- Ends the travel of a 75 kg carriage along a steel beam, and serves as a lifting point.
- Datum: the beam's rear wall and its top. The wall is 6 mm thick and flat from 10 to 65 mm below the top.
- Damper: 40 mm diameter on an M8 stud 16 mm long; axis along the beam, 30 mm out and 6 mm above the top.
- For transport, an M8 rod passes through 58 mm out, at the damper's height.
- An inductive switch, 8 mm range on steel, passes 62 mm out. Its face is 28 mm above the beam's top, and it must see this part.
- An M12 eye bolt from above; three such points lift 160 kg. It comes out before the robot runs, because the carriage's plate passes 38 mm above the beam's top.
- Crash force: 12 kN along the beam.
- 800 a year, two per robot.

Four jobs meet here: damper, transport lock, eye bolt and switch target. A solid steel block does them all and can be welded to the beam. I saw it from 70 × 30 mm S235 flat bar, 88 mm long, so only drilling and tapping remain.

The crash force acts 30 mm from the wall. On the 55 × 30 mm that meets the wall, it bends with 44 MPa and twists with about as much. The 6 mm wall behind it is to be tested. The 30 mm thickness also takes the damper's whole stud.

The block reaches 70 mm out, past the switch's path. Its top stands 23 mm above the beam, which leaves the switch a 5 mm gap, inside its 8 mm range. The M12 thread is 24 mm deep and sits 13 mm from the wall. That leaves 7 mm of steel between it and the damper's thread. The transport rod gets a plain 9 mm hole.

CAD program (CadQuery, mm):

```python
"""Stop lug. Welded to the beam's rear wall. It takes a buffer and an eye bolt.

x runs along the beam, y back from the beam's middle and z up from its top, so the rear wall lies at y = 75.

For transport an M8 x 200 stud screwed into the carriage runs through it, with a nut on each side, and holds the carriage clear of the eye bolt."""

import math
import cadquery as cq

THREAD_PITCH = {3: 0.5, 4: 0.7, 5: 0.8, 6: 1, 8: 1.25, 12: 1.75}  # ISO 261
CLEARANCE = {3: 3.4, 4: 4.5, 5: 5.5, 6: 6.6, 8: 9, 12: 13.5, 16: 17.5}  # ISO 273, medium
DRILL_POINT = 140
BUFFER_THREAD = 8
LIFTING_THREAD = 12  # three eye bolts ISO 3266 carry the robot onto the press
BEAM_W = 150
LUG_T, LUG_W, LUG_Z, LUG_EYE_Y, LOCK_Y, TRAVERSE_BUFFER_Y, TRAVERSE_BUFFER_Z = 30, 70, (-65, 23), 88, 133, 105, 6  # behind the beam


def tap(d, depth, origin):
    """A blind thread down from its origin, with the core hole three pitches deeper, which ends in the drill's point."""
    core = round(d - THREAD_PITCH[d], 1)
    core_depth = depth + 3 * THREAD_PITCH[d]
    point = core / 2 / math.tan(math.radians(DRILL_POINT / 2))
    return (
        cq.Workplane("XZ", origin=origin)
        .polyline([
            (0, 0),
            (d / 2, 0),
            (d / 2, -depth),
            (core / 2, -depth),
            (core / 2, -core_depth),
            (0, -core_depth - point),
        ])
        .close()
        .revolve(360, (0, 0), (0, 1))
    )


lug = (
    cq.Workplane("XY", origin=(0, BEAM_W / 2, LUG_Z[0]))
    .box(LUG_T, LUG_W, LUG_Z[1] - LUG_Z[0], centered=(True, False, False))
    .copyWorkplane(cq.Workplane("YZ", origin=(-LUG_T / 2, 0, 0)))
    .moveTo(TRAVERSE_BUFFER_Y, TRAVERSE_BUFFER_Z)
    .circle(BUFFER_THREAD / 2)
    .cutBlind(LUG_T)
    .moveTo(LOCK_Y, TRAVERSE_BUFFER_Z)
    .circle(CLEARANCE[8] / 2)
    .cutBlind(LUG_T)
    .cut(tap(LIFTING_THREAD, 24, (0, LUG_EYE_Y, LUG_Z[1])))
)

result = lug
```
